Where the front and rear base covers of a robot meet, at each side, something must hold both edges. Heights are from the floor, x outward from the centre plane, y from the seam.

The covers' inner faces lie at x = 226.2. Each cover takes two countersunk M4 screws from outside, at y = ±24 and heights 84 and 180. A trim plate is held over the joint by two magnets at y = ±14, height 132, whose inner ends reach x = 226 and need steel to grip. A glued LED ring, 70 mm outside and 48 inside, sits on the same centre, and its lead must go inward.

The frame offers two M4 threads at x = 198, y = ±22, in a plate whose top is at 214 and whose round edge lies at x = 207 to 210 there. The drive wheel moves behind, out to x = 206 and up to 180. Expect a knee push of 50 N at ring height. 1,200 a year.

Magnets rule out aluminium, so this is steel: 2 mm DC01, laser-cut, bent once and zinc-plated. The shape is an upside-down L. Its foot lies on the frame plate, and a 70 mm wide face hangs down at x = 226, passing outside the wheel with 18 mm to spare.

The face runs down to height 74, 10 mm below the lower cover screws. Nobody can reach behind it with the wheel in place, so the four cover screws go into clinch nuts. The magnets pull straight on the plain sheet between them. A 14 mm hole at height 160 lies under the LED ring's band and takes its lead through.

A knee push of 50 N acts 84 mm below the bend: 4,200 N mm over 46.7 mm³ is 90 MPa, and the face itself gives about 1 mm. The foot stands out some 16 mm past the plate's edge and bends under the same moment, which adds about 0.7 mm: 1.7 mm in all at ring height, small beside the 18 mm to the wheel. Thinner sheet would save little and bend visibly, since stiffness falls with the cube.

CAD program (build123d, mm):

```python
"""Side bracket."""

import math
from build123d import *

CLEAR = {3: 3.4, 4: 4.5, 5: 5.5, 6: 6.6, 12: 12.4, 22: 22.4}
CLINCH_HOLE = {3: 4.2, 4: 5.4}  # self-clinching nuts and standoffs


def four(x, y, cx=0, cy=0):
    return [(cx + x, cy + y), (cx - x, cy + y), (cx - x, cy - y), (cx + x, cy - y)]


PLATE_T = 4
TOP_PLATE_Z = 210
ON_TOP_PLATE = TOP_PLATE_Z + PLATE_T
BRACKET_T = 2
SIDE_BRACKET_W, SIDE_BRACKET_FEET = 70, [(198, 22), (198, -22)]
BASE_Z = 70
SIDE_X = 230
MAGNET = (10, 4)
SIDE_BRACKET_FACE = SIDE_X - MAGNET[1]
RING_Z = 132
SHELL_SCREWS = four(24, 48, cy=RING_Z)


def figure(points):
    """A closed outline; a third number rounds that corner."""
    with BuildSketch() as s:
        Polygon(*[p[:2] for p in points], align=None)
        for p in points:
            if len(p) > 2 and p[2] > 0:
                fillet(s.vertices().sort_by_distance((p[0], p[1], 0))[0], p[2])
    return s.sketch


def inset(points, depth):
    """An open profile moved to its left by depth; the corner radii follow."""
    ways = [(Vector(*b[:2]) - Vector(*a[:2])).normalized() for a, b in zip(points, points[1:])]
    moved = []
    for p, a, b in zip(points, ways[:1] + ways, ways + ways[-1:]):
        mitre = Vector(-a.Y - b.Y, a.X + b.X) * (depth / (1 + a.dot(b)))
        radius = p[2] - math.copysign(1, a.cross(b).Z) * depth if len(p) > 2 else 0
        on_axis = p[0] == 0 and a.X != 0 and a == b
        moved.append((0 if on_axis else p[0] + mitre.X, p[1] + mitre.Y, radius))
    return moved


def bent(points, thickness, radius):
    """The section of a bent sheet whose metal lies to the left of the points."""
    face = [points[0]]
    for a, b, c in zip(points, points[1:], points[2:]):
        left = (b[0] - a[0]) * (c[1] - b[1]) > (b[1] - a[1]) * (c[0] - b[0])
        face.append((*b, radius + thickness * left))
    face.append(points[-1])
    return figure(face + inset(face, thickness)[::-1])


def upright(y):
    """The plane at y that faces backward; its axes are x and z."""
    return Plane.XZ.offset(-y)


def rod(d, start, way, length):
    return Solid.make_cylinder(d / 2, length, Plane(start, z_dir=way))


DOWN = (0, 0, -1)
LEFT = (-1, 0, 0)
CUT = Mode.SUBTRACT

face, top = SIDE_BRACKET_FACE, ON_TOP_PLATE + BRACKET_T
with BuildPart() as p:
    extrude(upright(0) * bent([(face, BASE_Z + 4), (face, top), (188, top)], BRACKET_T, BRACKET_T), SIDE_BRACKET_W / 2, both=True)
    add([rod(CLEAR[4], (*at, top), DOWN, BRACKET_T) for at in SIDE_BRACKET_FEET], mode=CUT)
    add([rod(CLINCH_HOLE[4], (face, y, z), LEFT, BRACKET_T) for y, z in SHELL_SCREWS], mode=CUT)
    add(rod(14, (face, 0, RING_Z + 28), LEFT, BRACKET_T), mode=CUT)

result = p.part
```
